A 90 kg spraying drone stands on tubular legs. This part joins the front right leg to the underside of the frame's corner.

- Datum: the frame's front right corner, on its flat underside. The two beams that meet there are 20 mm wide.
- Fixing points: M4 threads in the cleat inside both beams, 4.3 mm above the underside and behind 4.5 mm holes in the beams. Along each beam they lie 52 and 70 mm from the corner and 10 mm in from the outside face.
- Leg: tube 28 mm outside, 1.5 mm wall. Its axis meets the underside 27 mm behind the front face and 21 mm in from the right face. It leans 23 degrees forward, in a plane that is splayed 6.5 degrees outward.
- The tube ends 16 mm down that axis. An M5 cross bolt passes it at 44 mm, square to the splayed plane.
- Load in a 3 g landing: 770 N upward and 40 N m of bending.
- Outdoors, washed daily. 30,000 a year.

The leg leaves the frame at a compound angle, so a bracket folded from sheet would need several bends and a welded sleeve. At 30,000 a year a die pays, and I cast socket and plate in one piece of A380.

Body and plate edges are drafted along the leg's axis, so the die opens that way. The plate is 7 mm thick, wraps round the corner and lies flat on both beams. Its four 4.5 mm holes are drilled square to the frame.

The socket is a rounded square, 35 mm across at the bolt. Its bore is cast undersize with draft, then machined to 28.2 mm from 16 to 64 mm down the axis. That holds 48 mm of tube and leaves about 3 mm of wall at the flats. The narrower hole above forms a shoulder, so the landing load goes straight into the casting and not through the bolt. A 0.6 mm lead-in helps the tube enter.

CAD program (build123d, mm):

```python
"""Leg socket 1, at the frame's front right corner.
The origin is where the leg's axis meets the frame's underside, not the corner; z runs down the leg and x points out to the right."""

import math
from build123d import *

PITCH = {2.5: 0.45, 3: 0.5, 4: 0.7, 5: 0.8, 6: 1, 8: 1.25, 10: 1.5, 12: 1.5, 16: 1.5}  # ISO 261 threads: coarse, and from M12 fine
TUBE_PLAY, LEAD_IN = 0.1, 0.6  # of tubes in their sockets
FRAME_HEIGHT, FRAME_TILT = 544, 10  # it slopes down to the nose
FRAME_REAR, FRAME_FRONT, FRAME_HALF = -244, 372, 182
BEAM_HIGH, BEAM_WIDE = 62, 20
BEAM_TOP = BEAM_HIGH / 2
CLEAT_PORTS = (52, 70)
SKID_D = 28
SKID_SPLAY = 6.5
SKID_CORNERS = [(-380, 120), (-373, 14), (-216, 14), (-109, 131), (153, 131), (264, 14), (380, 14), (412, 121)]
LEG_X, LEG_Y = (-221, 345), 161  # where the legs meet the frame
LEG_START, LEG_BOLT, LEG_SOCKET, LEG_SOCKET_WIDE = 16, 44, 64, 35
LEG_PLATE = 7
FRONT_ARM = dict(corner=FRAME_FRONT, root=356, reach=760, open=(63, 8), folded=(178, -8), lean=1.5, rest="front")  # directions: heading, rise
REAR_ARM = dict(corner=FRAME_REAR, root=-236, reach=700, open=(132, -2), folded=(2, 12), lean=8.5, rest="rear")  # lean: rotor axis, backward
ARMS = {1: (FRONT_ARM, -1), 2: (FRONT_ARM, 1), 3: (REAR_ARM, 1), 4: (REAR_ARM, -1)}
CUT, KEEP = Mode.SUBTRACT, Mode.INTERSECT
X, Y, Z = Vector(1, 0, 0), Vector(0, 1, 0), Vector(0, 0, 1)


def tan(degrees):
    return math.tan(math.radians(degrees))


def spot(place, *point):
    """Where a point of a placed piece lies."""
    return (place * Pos(*point)).position


def way(place, direction):
    """Where a direction of a placed piece points."""
    return spot(place, *direction) - place.position


def rect(x0, x1, y0, y1, r=0):
    return [(x0, y0, r), (x1, y0, r), (x1, y1, r), (x0, y1, r)]


def inset(corners, by):
    """The outline moved inward; its corner radii follow."""
    points = [Vector(p[0], p[1]) for p in corners]
    turn = math.copysign(1, sum(a.cross(b).Z for a, b in zip(points, points[1:] + points[:1])))
    moved = []
    for k, p in enumerate(points):
        a, b = (p - points[k - 1]).normalized(), (points[(k + 1) % len(points)] - p).normalized()
        q = p + Z.cross(a + b) * (turn * by / (1 + a.dot(b)))
        r = corners[k][2] if len(corners[k]) > 2 else 0
        moved.append((q.X, q.Y, r and max(r - by * turn * math.copysign(1, a.cross(b).Z), 0.4)))
    return moved


def outline(corners, plane=Plane.XY):
    """A sketch through corners (x, y) or (x, y, radius)."""
    with BuildSketch(plane) as sketch:
        with BuildLine():
            Polyline(*[p[:2] for p in corners], close=True)
        make_face()
        for x, y, r in (p for p in corners if len(p) > 2 and p[2]):
            fillet(sketch.vertices().sort_by_distance((x, y, 0))[0], r)
    return sketch.sketch


def prism(corners, z0, z1, draft=0, mode=Mode.ADD, plane=Plane.XY):
    """Extrudes the outline from z0 to z1; it narrows on the way by the draft angle."""
    base = outline(corners, plane.offset(z0))
    if draft:
        loft([base, outline(inset(corners, abs(z1 - z0) * tan(draft)), plane.offset(z1))], ruled=True, mode=mode)
    else:
        extrude(base, amount=z1 - z0, dir=plane.z_dir, mode=mode)


def turned(profile, mode=Mode.ADD, plane=Plane.XY, at=(0, 0)):
    """Revolves a profile of (r, z) about the plane's normal."""
    origin = plane.from_local_coords((*at, 0))
    revolve(outline(profile, Plane(origin, plane.x_dir, -plane.y_dir)), Axis(origin, plane.z_dir), mode=mode)


def hole(at, along, d, depth, kind="drill", deep=None):
    """A drilled, reamed or tapped hole; deep is the length of a blind thread."""
    return dict(at=Vector(at), along=Vector(along), d=d, depth=depth, kind=kind, deep=deep)


def drill(holes):
    for h in holes:
        r, depth = h["d"] / 2, h["depth"]
        core = r - PITCH[h["d"]] / 2 if h["kind"] == "tap" else r
        mouth = [(r + 0.4, 0), (r, 0.4)] if h["kind"] == "ream" else [(r, 0)]
        wall = [(r, h["deep"]), (core, h["deep"]), (core, depth)] if h["deep"] else [(r, depth)]
        turned([(0, 0), *mouth, *wall, (0, depth + 0.6 * core)], CUT, Plane(h["at"], z_dir=h["along"]))


FRAME = Pos(0, 0, FRAME_HEIGHT) * Rot(0, FRAME_TILT, 0)
UP, AHEAD = way(FRAME, Z), way(FRAME, X)


def in_frame(x, z):
    """A point of the aircraft's side view, in the frame's x and z."""
    p = spot(FRAME.inverse(), x, 0, z)
    return p.X, p.Z


def skid_place(side):
    """The skid's own plane: x along the frame, y up from the frame's underside."""
    return FRAME * Pos(0, side * LEG_Y, -BEAM_TOP) * Rot(90 + side * SKID_SPLAY, 0, 0)


SKID_LINE = [Vector(x, (z + BEAM_TOP) / math.cos(math.radians(SKID_SPLAY))) for x, z in (in_frame(*p) for p in SKID_CORNERS)]
LEGS = [Plane((x, 0, 0), Z, foot - Vector(x, 0)) for x, foot in zip(LEG_X, (SKID_LINE[0], SKID_LINE[-1]))]  # rear, front; z runs down the leg


def leg_place(n):
    return skid_place(ARMS[n][1]) * LEGS[n < 3].location


def corner_faces(n):
    """The frame's corner at arm n and, for its side and its end face, the way along it and the way out of it."""
    arm, side = ARMS[n]
    lengthwise, sideways = AHEAD * math.copysign(1, arm["corner"]), Y * side
    return spot(FRAME, arm["corner"], side * FRAME_HALF, 0), [(-lengthwise, sideways), (-sideways, lengthwise)]


def leg_screws(n):
    corner, faces = corner_faces(n)
    return [corner + along * d - out * BEAM_WIDE / 2 - UP * (BEAM_TOP + LEG_PLATE) for along, out in faces for d in CLEAT_PORTS]


def leg_underside(n):
    """The frame's underside as the leg socket sees it."""
    return Plane((0, 0, 0), z_dir=way(leg_place(n).inverse(), -UP))


def leg_socket_casting(n):
    corner, ((a, _), (b, _)) = corner_faces(n)
    back = leg_place(n).inverse()
    gusset = [spot(back, *(corner + a * x + b * y - UP * BEAM_TOP)) for x, y in ((2, 2), (78, 2), (78, 19), (40, 40), (19, 78), (2, 78))]
    half = LEG_SOCKET_WIDE / 2 + (LEG_BOLT + 10) * tan(1)
    with BuildPart() as socket:
        prism(inset([(p.X, p.Y, 5) for p in gusset], -0.6), -30, 40, 2)
        prism(rect(-150, 150, -150, 150), 0, LEG_PLATE, mode=KEEP, plane=leg_underside(n))
        prism(rect(-half, half, -half, half, 14), -10, LEG_SOCKET, 1)
        prism(rect(-150, 150, -150, 150), 0, -40, mode=CUT, plane=leg_underside(n))
        turned([(0, -12), (11.6, -12), (12.3, LEG_START), (SKID_D / 2 - 1, LEG_START), (SKID_D / 2 - 0.3, LEG_SOCKET), (0, LEG_SOCKET)], CUT)
    return socket.part


def leg_socket_holes(n):
    back = leg_place(n).inverse()
    return [*(hole(spot(back, *p), way(back, UP), 4.5, LEG_PLATE + 1) for p in leg_screws(n)), hole((LEG_SOCKET_WIDE / 2 + 0.1, 0, LEG_BOLT), -X, 5.2, LEG_SOCKET_WIDE + 1)]


n = 1

r = SKID_D / 2 + TUBE_PLAY
with BuildPart() as socket:
    add(leg_socket_casting(n))
    turned([(0, LEG_START), (r, LEG_START), (r, LEG_SOCKET - LEAD_IN), (r + LEAD_IN, LEG_SOCKET), (0, LEG_SOCKET)], CUT)
    drill(leg_socket_holes(n))

result = socket.part
```
